Each handle of the rivet gun turns on one of these pins, two per tool. It passes through a cast fork, 29 mm over its outer faces with ears about 6 mm thick, and through a 16 mm tube with 2 mm walls in the middle. All the holes are 8.0 mm. The tube swings 47.5° and loads the pin with up to 3.9 kN, shared by both ears.

A bought M6 lock nut, ISO 7040, closes the far end. Assemblers tighten it to 3 Nm and walk away, and the handle must still swing freely. The pin gets grease once, then rain and dust. Use the same 10 mm spanner as for the nut. Yearly need: 40,000.

The nut has to be tight while the joint stays loose, so this is a shoulder bolt: the nut seats on the end of the shank and not on the casting. The shoulder is 29.5 mm long, which leaves 0.5 mm of end play over the 29 mm fork.

The shank is 7.85 mm in 8.0 mm holes, with room for plating and grease. Each tube wall pushes about 4.5 mm inward of its ear, so bending is 1,950 N × 4.5 mm = 8.8 Nm, or 185 MPa. A plain 6 mm shank would see about 415 MPa.

It is cold headed from 23MnB4, with a rolled thread, hardened and zinc plated. The head is a 10 mm hexagon, 3 mm high, with a 0.2 mm radius beneath. The M6 end is 8.5 mm long, so the thread passes right through the nut's locking insert. A short relief lets the nut reach the shoulder.

The part in CadQuery (millimetres):

```python
"""Body bolt. A shoulder bolt, 8 mm on M6 like ISO 7379: its shank is the pivot, and the nut is tightened against its end. z = 0 under the head."""

import math

import cadquery as cq

PIVOT_HOLE, SIDE_PLAY = 8, 0.25  # the nuts seat on the bolts' shoulders, which leave this play a side
PIVOT_D = PIVOT_HOLE - 0.15  # room for the quench and the plating
RELIEF_W = 1.5
RELIEF_DEPTH = 0.7
CHAMFER = 0.7
SHORT_RELIEF = 1  # width of the groove between the shoulder and the thread
CHEEK_Z = 14.5
BOLT_D, BOLT_PAST = 6, 8.5  # M6, for ISO 7040 nuts
BOLT_AF, BOLT_HEAD, BOLT_ROOT = 10, 3, 0.2  # a low head for a 10 mm spanner
BODY_BOLT_GRIP = 2 * (CHEEK_Z + SIDE_PLAY)


def male_thread(d, shoulder, tip, relief=RELIEF_W):
    """Points (radius, z) of a coarse thread, M6 x 1 here, from its relief at the shoulder to its chamfered tip."""
    way, r = (1 if tip > shoulder else -1), d / 2
    return [(r - RELIEF_DEPTH, shoulder), (r - RELIEF_DEPTH, shoulder + way * relief), (r, shoulder + way * relief),
            (r, tip - way * CHAMFER), (r - CHAMFER, tip)]


grip = BODY_BOLT_GRIP

shank = (
    cq.Workplane("XZ")
    .polyline([(0, 0), (PIVOT_D / 2, 0), (PIVOT_D / 2, grip), *male_thread(BOLT_D, grip, grip + BOLT_PAST, SHORT_RELIEF), (0, grip + BOLT_PAST)])
    .close()
    .revolve(360, (0, 0, 0), (0, 1, 0))
)

bolt = (
    cq.Workplane("XY")
    .polygon(6, BOLT_AF / math.cos(math.pi / 6))
    .extrude(-BOLT_HEAD)
    .union(shank)
    .edges("%CIRCLE")
    .edges("<Z")
    .fillet(BOLT_ROOT)
)

result = bolt
```
